A cover has to close the belt side of a welding robot's forearm against spatter and dust, on a 1 mm gasket, and come off for belt work; 300 are needed a year. Measured in mm from the wrist axis, toward the elbow and up, the forearm's flat rim starts with a round end of Ø122, runs on as a beam 122 wide rising at 16°, and ends in a hump that reaches 405 back, between 159 above and 48 below, its underside stepping down from (234, 4) to (333, −48). M4 threads lie in the rim at (9, 60), (208, 117), (39, −46), (179, −6), (343, 153), (399, 112), (399, −12) and (315, −31), and on the wrist axis a pulley's end screw stands 5.4 mm proud of the rim.

The screw on the wrist axis stands 4.4 mm above the gasket, so a flat plate won't do: the cover must be a shallow tray. It follows a curved outline over 400 mm long, which a sand casting gives without a press tool. I cast it in A356, open side down on a flat core, then face the joint, mill the recesses at the screws and drill it.

It is 12 mm high with a 5 mm top, so it is 7 mm deep inside and clears the screw by 2.6 mm. The rim is about 9 mm wide for the gasket, and grows into Ø20 bosses round the screws.

At each screw a Ø19 recess, 5 mm deep, opens to the edge. The M4 heads sink below the surface, spatter can be brushed out sideways, and 7 mm of metal stay under each head. The recess's floor is level with the hollow's ceiling, and where a Ø15 boss runs into the rim, only 0.9 to 1.5 mm would part the two: a core that lies 1 mm off could let the cutter break through. So the bosses are Ø20, which leaves nearly 3 mm there, and nearly 2 mm with such a core. A field along the beam is sunk by 1 mm, which leaves 4 mm of wall.

The model, in CadQuery:

```python
"""Forearm cover, as it sits on the robot.

The wrist axis runs along x at y = -955, z = 0; +y points toward the elbow and +z up.
The forearm's rim is at x = -150, and the cover lies beyond it, toward -x.
"""

from math import atan2, cos, degrees, radians, sin, tan
import cadquery as cq

CLEAR = {3: 3.4, 4: 4.5, 5: 5.5, 6: 6.6, 8: 9.0, 10: 11.0, 12: 13.5}


def polar(radius, angle, centre=(0, 0)):
    return centre[0] + radius * cos(radians(angle)), centre[1] + radius * sin(radians(angle))


def along(angle, run, side=0, centre=(0, 0)):
    """The point so far along a slanted line, and so far to its left."""
    return polar(side, angle + 90, polar(run, angle, centre))


def rounded(before, corner, after, inset=0):
    """Start, middle and end of the arc at a corner (u, v, radius) of a clockwise outline."""
    u, v, radius = corner
    heading = degrees(atan2(v - before[1], u - before[0]))
    leaving = degrees(atan2(after[1] - v, after[0] - u))
    turn = (heading - leaving + 180) % 360 - 180  # positive where the corner is convex
    reach = radius if turn > 0 else -radius
    middle = heading + 90 - turn / 2
    centre = polar(-reach / cos(radians(turn / 2)), middle, (u, v))
    return [polar(reach - inset, angle, centre) for angle in (heading + 90, middle, heading + 90 - turn)]


FOREARM = 955
J5_AT = (-FOREARM, 0)
GASKET = 1
BEAM = 122
BEAM_ANGLE = 16
COVER_X = -150
COVER_OUT = -163
FOREARM_WALL = 8
HUMP_REAR = -550
HUMP_Z = (35, 159)
HAUNCH_LOW = (-622, -48)
CROTCH_RUN = 226
COVER_INSET, COVER_BOSS, SCALLOP, SCALLOP_OUT = 6, 20, 19, 5  # the bosses keep nearly 3 mm between the recesses and the hollow
COVER_SEATS = [
    *[(along(BEAM_ANGLE, run, side * (BEAM / 2 - COVER_INSET), J5_AT), BEAM_ANGLE + 90 * side) for run, side in ((25, 1), (232, 1), (25, -1), (170, -1))],
    ((-612, HUMP_Z[1] - COVER_INSET), 90),
    ((HUMP_REAR - COVER_INSET, 112), 0),
    ((HUMP_REAR - COVER_INSET, -12), 0),
    ((-640, -31), 240),
]
COVER_SCREWS, SCALLOPS = [at for at, _ in COVER_SEATS], [polar(SCALLOP_OUT, angle, at) for at, angle in COVER_SEATS]

COVER_JOINT, COVER_WALL, COVER_HEAD_SEAT = COVER_X - GASKET, 5, -158
COVER_PANEL, COVER_PANEL_DEPTH = ((10, 240), (-25, 25)), 1  # the sunk field along the beam
DRAFT = 2
DRAFT_FROM = COVER_JOINT + 2  # the level where the profiles have their nominal size


def forearm_profile(level, inset=0):
    """The side view: a round end at the wrist, a rising beam, the hump, and the haunch, where the underside steps down."""
    half = BEAM / 2
    knee = (HUMP_Z[1] - half * cos(radians(BEAM_ANGLE))) / sin(radians(BEAM_ANGLE))
    on_beam = lambda run, side: along(BEAM_ANGLE, run, side, J5_AT)
    corners = [
        on_beam(0, half),
        (*on_beam(knee, half), 200),
        (HUMP_REAR, HUMP_Z[1], 22),
        (HUMP_REAR, HAUNCH_LOW[1], 22),
        (*HAUNCH_LOW, 40),
        (*on_beam(CROTCH_RUN, -half), 20),
        on_beam(0, -half),
    ]
    end = half - inset
    profile = cq.Workplane("YZ", origin=(level, 0, 0)).moveTo(*on_beam(0, end))
    for before, corner, after in zip(corners, corners[1:], corners[2:]):
        start, middle, finish = rounded(before, corner, after, inset)
        profile = profile.lineTo(*start).threePointArc(middle, finish)
    return profile.lineTo(*on_beam(0, -end)).threePointArc(on_beam(-end, 0), on_beam(0, end)).close()


def drafted(start, end, inset=0):
    """The forearm's profile between two levels of x, narrowing toward -x."""
    wires = [forearm_profile(level, inset + (DRAFT_FROM - level) * tan(radians(DRAFT))).val() for level in (start, end)]
    return cq.Workplane(obj=cq.Solid.makeLoft(wires, True))


def forearm_cover_form():
    form = drafted(COVER_JOINT, COVER_OUT).faces("<X").edges().fillet(5)
    (u0, u1), (v0, v1) = COVER_PANEL
    middle = along(BEAM_ANGLE, (u0 + u1) / 2, (v0 + v1) / 2, J5_AT)
    plane = cq.Plane(origin=(COVER_OUT, *middle), xDir=(0, *polar(1, BEAM_ANGLE)), normal=(1, 0, 0))
    field = (
        cq.Workplane(plane)
        .placeSketch(cq.Sketch().rect(u1 - u0, v1 - v0).vertices().fillet(8))
        .extrude(COVER_PANEL_DEPTH, taper=45)
    )
    return form.cut(field)


def forearm_cover_room():
    """The belts' room inside the rim, clear of the screw bosses."""
    top = COVER_OUT + COVER_WALL
    height = DRAFT_FROM - top
    foot = COVER_BOSS / 2 + height * tan(radians(DRAFT))
    bosses = [
        cq.Solid.makeCone(COVER_BOSS / 2, foot, height, cq.Vector(DRAFT_FROM, *at), cq.Vector(-1, 0, 0))
        for at in COVER_SCREWS
    ]
    return drafted(DRAFT_FROM, top, FOREARM_WALL + 1).cut(cq.Workplane().newObject(bosses))


def make_forearm_cover():
    return (
        forearm_cover_form()
        .cut(forearm_cover_room())
        .copyWorkplane(cq.Workplane("YZ", origin=(COVER_HEAD_SEAT, 0, 0)))
        .pushPoints(SCALLOPS)
        .circle(SCALLOP / 2)
        .cutBlind(-12)
        .pushPoints(COVER_SCREWS)
        .circle(CLEAR[4] / 2)
        .cutBlind(COVER_JOINT - COVER_HEAD_SEAT + 0.5)
    )


result = make_forearm_cover()
```
